Four posts hold the upper deck of a small indoor robot 45 mm above the lower one; twenty are needed a year. Each stands between two flat deck faces and is held on its axis by an M4 screw from either end, which reaches 8.5 to 11 mm into it. The front pair passes through 10.5 mm holes in a metal rail that lies on the lower deck. The upper deck and its load weigh about 1 kg, and driving into a wall stops the robot at 152 m/s², so each post takes about 38 N sideways.

The rail's 10.5 mm hole limits the section, and a spanner should be able to hold the post while its screws are tightened. Hexagon bar 8 mm across flats suits both: it is 9.2 mm over the corners, so it clears the hole by 0.6 mm all round.

Acetal bar is sawn, faced to 45 mm, drilled and tapped. With both ends held, 38 N bends the post with 38 × 45 / 2 = 855 N mm. Over the roughly 50 mm³ left around the thread that is 17 MPa, about a quarter of acetal's strength.

The M4 threads are 12 mm deep, so the longest screw, at 11 mm, doesn't bottom. The drill goes to 15 mm to give the tap room. Both ends are alike, so a post can't be fitted upside down.

The model, in CadQuery:

```python
"""Post. Hexagon post, tapped M4 at both ends."""

import math

import cadquery as cq

POST_H = 45
POST_AF = 8
POST_THREAD = 12
POST_DRILL = 15

post = cq.Workplane("XY").polygon(6, POST_AF / math.cos(math.pi / 6)).extrude(POST_H)

for end, way in ((0, 1), (POST_H, -1)):
    thread, floor = end + way * POST_THREAD, end + way * POST_DRILL
    bore = (
        cq.Workplane("XZ")
        .polyline([(0, end), (2, end), (2, thread), (1.65, thread), (1.65, floor), (0, floor + way)])
        .close()
        .revolve(360, (0, 0, 0), (0, 1, 0))
    )
    post = post.cut(bore)

result = post
```
